A geared stepper motor must be held in line with a lead screw, low over a steel base plate. Measure x forward from the motor's mounting face, y from the shaft, z from the base.

- The shaft lies at z = 22 and points forward.
- The gearhead has a centring spigot of 22 mm, 2 mm long, and four M3 threads on a 28 mm circle, at 45 degrees.
- The base has M5 threads at x = 22, y = ±21.
- A coupling of 25 mm diameter turns from x = 9 to 41, and a bearing block stands at x = 49.
- A measuring arm passes overhead at z = 46 and must not be touched.
- Torque: 1.6 N·m at most. The coupling takes up small errors and passes no thrust.
- Yearly need: 300.

The torque is small: 1.6 N·m over base screws 42 mm apart gives 38 N each. What counts is that the two faces are square, so I saw a 56 mm length from extruded 40 x 40 x 6 aluminium angle. Both legs are faced outside, to 39 mm long and 5 mm thick, then drilled and anodised. A block milled to this shape would turn mostly into chips.

The upright has a 22 mm seat for the spigot, which centres the motor, and four 3.4 mm holes. At 39 mm high it stays 7 mm under the arm.

The foot points forward, under the coupling. It leaves 4.5 mm below the coupling, and the M5 screw heads stand 4 mm beside it, so a key reaches them from above. The foot ends 10 mm short of the bearing block.

The model, in OpenSCAD:

```openscad
// Motor bracket.

$fn = 96;

CLEAR_3 = 3.4;  // ISO 273 medium
CLEAR_5 = 5.5;
EDGE = 0.3;  // broken edges
AXIS_H = 22;
MOTOR_PILOT = 22;
MOTOR_PCD = 28;
MOUNT_W = 56;  // angle 40 x 40 x 6, faced outside
MOUNT_LEG = 39;
MOUNT_T = 5;
MOUNT_SCREWS = [[22, -21], [22, 21]];
eps = 0.01;

// Four places at 45 degrees.
module on_circle(d) {
    for (a = [45 : 90 : 315])
        translate([d / 2 * cos(a), d / 2 * sin(a), 0])
            children();
}

// Goes down from z = 0.
module bore(d, depth) {
    translate([0, 0, -depth - eps])
        cylinder(d = d, h = depth + 2 * eps);
}

// A close bore, H7, with a chamfered mouth.
module seat(d, depth, lead_in) {
    bore(d, depth);
    translate([0, 0, -lead_in])
        cylinder(r1 = d / 2, r2 = d / 2 + lead_in + eps, h = lead_in + eps);
}

section = [
    [0, 0], [MOUNT_LEG, 0], [MOUNT_LEG, MOUNT_T],
    [MOUNT_T, MOUNT_T], [MOUNT_T, MOUNT_LEG], [0, MOUNT_LEG]
];

module bracket() {
    difference() {
        rotate([90, 0, 0])
            linear_extrude(height = MOUNT_W, center = true)
                polygon(section);

        translate([0, 0, AXIS_H])
            rotate([0, -90, 0]) {
                seat(MOTOR_PILOT, MOUNT_T, EDGE);
                on_circle(MOTOR_PCD)
                    bore(CLEAR_3, MOUNT_T);
            }

        for (p = MOUNT_SCREWS)
            translate([p[0], p[1], MOUNT_T])
                bore(CLEAR_5, MOUNT_T);
    }
}

bracket();
```
